The circuit board for a drone's spray pumps rides on the tank's front, outside the covers. It needs a box, which a separate flat lid closes. Datum: the tank's upright face, at the middle of the box's place; z forward.

- Tank: two M4 threads, 74 mm either side, level with the datum.
- Board: 124 x 40 x 1.6 mm, its holes for M4 at 56 mm either side. Soldered pins stand out behind it.
- Lid: 134 x 50 mm, held 30 mm in front of the board by posts that screw through the board into the box. It carries a 3 mm foam gasket, to be squeezed to 2 mm. All leads leave through the lid.
- Room: a flow meter begins 37 mm below the datum, and the nose tub 32 mm above.
- Sun, rain, pesticide mist, washing.
- One per aircraft, 400 a year.

With all leads in the lid, the box can be one closed shell without a single hole into its inside. It is moulded in ASA, which stands up to sun, in a mould that parts at the box's back.

The inside is 126 x 42 mm at the floor, 1 mm wider than the board all round. The wall is about 3 mm at the floor and 2.3 mm at the rim, as both faces have 0.6 degrees of draft. At 48 mm high it fits between flow meter and nose tub.

Two 10 mm bosses hold the board 7 mm off the tank, clear of its pins. Their blind 5 mm holes take heat-set M4 inserts for the posts, and end 1.5 mm short of the back. The rim stands 36.6 mm out, which leaves the gasket its 2 mm under the lid.

Ears 3 mm thick reach past both ends to the tank's threads, so the mounting screws stay outside the sealed space.

The part in CadQuery (millimetres):

```python
"""Board tray. With its lid, the pump board's sealed box"""

import cadquery as cq

DRAFT = 0.6
FOAM_GAP = 2
BOARD_T = 1.6
PUMP_BOARD = dict(size=(124, 40), holes=(56, 0))

TRAY_SCREW = 74
TRAY_WALL = 2.5
TRAY_SEAT = 7
LID_POST = 30
LID_Z = TRAY_SEAT + BOARD_T + LID_POST
TRAY_H = LID_Z - FOAM_GAP


def rounded(width, depth, r):
    return cq.Sketch().rect(width, depth).vertices().fillet(r)


def tray_plan(more, r):
    """The pump board's outline, so much larger all round."""
    return rounded(*(size + 2 * more for size in PUMP_BOARD["size"]), r)


UNIT_EAR = 3

board_screws = [(s * PUMP_BOARD["holes"][0], 0) for s in (-1, 1)]
tray_screws = [(s * TRAY_SCREW, 0) for s in (-1, 1)]

body = cq.Workplane("XY").placeSketch(tray_plan(TRAY_WALL + 1.5, 6)).extrude(TRAY_H, taper=DRAFT)
ears = cq.Workplane("XY").placeSketch(rounded(2 * TRAY_SCREW + 14, 16, 7)).extrude(UNIT_EAR, taper=1)
# the cavity widens towards its mouth
cavity = (
    cq.Workplane("XY", origin=(0, 0, TRAY_WALL))
    .placeSketch(tray_plan(1, 3))
    .extrude(TRAY_H - TRAY_WALL, taper=-DRAFT)
)
tray = body.union(ears).cut(cavity)

# round the cavity's floor and the roots of the ears
tray = tray.edges(
    cq.selectors.BoxSelector((-67, -25, TRAY_WALL - 0.1), (67, 25, UNIT_EAR + 0.1), boundingbox=True)
).fillet(TRAY_WALL / 2)

# board posts, rounded at the foot
posts = (
    cq.Workplane("XY", origin=(0, 0, TRAY_WALL))
    .pushPoints(board_screws)
    .circle(5)
    .extrude(TRAY_SEAT - TRAY_WALL, taper=1)
)
tray = (
    tray.union(posts)
    .edges(cq.selectors.BoxSelector((-61.5, -6, TRAY_WALL - 0.1), (61.5, 6, TRAY_WALL + 0.1), boundingbox=True))
    .fillet(TRAY_WALL / 4)
)

# screw holes in the posts and the ears
pilots = cq.Workplane("XY", origin=(0, 0, TRAY_SEAT)).pushPoints(board_screws).circle(5 / 2).extrude(-5.5)
ear_holes = cq.Workplane("XY").pushPoints(tray_screws).circle(5.5 / 2).extrude(UNIT_EAR)

result = tray.cut(pilots).cut(ear_holes)
```
